A 31 kg battery slides into a robot from the tail, and something must then keep it from sliding back out. Datum: deck surface, and the battery's nominal rear face.

- Battery: 172 wide, its underside 6 mm above the deck, lower edges rounded by 3 mm. Its length may vary by 3 mm either way, and it must sit without play.
- Deck: 4 mm steel with two M6 threads, 50 apart, 24 mm behind the battery's face. They are reached from above only.
- Load: 1 g rearward, 304 N.
- It comes off whenever a battery is changed, with one ordinary key.
- Indoors, next to lead-acid cells.
- Two per robot, 40 a year.

An angle bent from 3 mm S235 is enough: one leg stands against the battery, the other is screwed to the deck. It is 80 wide and 26 high, so it covers the battery's lowest 20 mm.

If the whole 304 N press on the upper edge, the bend sees 304 × 26 / (80 × 3² / 6) = 66 MPa, well inside the steel's 235.

The 40 mm foot has two slots, 6.6 wide and 13 long, that run toward the battery. They give 3.5 mm each way, so the stop is pushed up against whatever length arrives and then tightened. Friction has to hold it: 304 N at a coefficient of 0.15 takes about 1 kN from each M6 screw, which is easily reached. Laser cutting and one bend need no tool of their own. Zinc plating protects the cut edges too.

The model, in CadQuery:

```python
"""Battery stop."""

import cadquery as cq

SIDES = (-1, 1)  # left, right
SHEET_T, POST_T, PLATE_T, THICK_T = 2, 3, 4, 6
BEND_R = {SHEET_T: 2, POST_T: 3, PLATE_T: 5, THICK_T: 9}  # inner radius for each thickness
CLEAR = {3: 3.4, 4: 4.5, 5: 5.5, 6: 6.6, 8: 9, 10: 11}
BACKSTOP = (80, 40, 26)
BACKSTOP_SCREW = (25, 24)
BACKSTOP_SLOT = 13

BACKSTOP_SCREWS = [(s * BACKSTOP_SCREW[0], BACKSTOP_SCREW[1]) for s in SIDES]

width, foot, height = BACKSTOP
bend = BEND_R[POST_T] + POST_T  # outer radius

stop = (
    cq.Workplane("YZ")
    .moveTo(0, height)
    .lineTo(0, bend)
    .tangentArcPoint((bend, 0), relative=False)
    .lineTo(foot, 0)
    .lineTo(foot, POST_T)
    .lineTo(bend, POST_T)
    .tangentArcPoint((POST_T, bend), relative=False)
    .lineTo(POST_T, height)
    .close()
    .extrude(width / 2, both=True)
)

slots = (
    cq.Workplane("XY")
    .pushPoints(BACKSTOP_SCREWS)
    .slot2D(BACKSTOP_SLOT, CLEAR[6], 90)
    .extrude(POST_T)
)

result = stop.cut(slots)
```
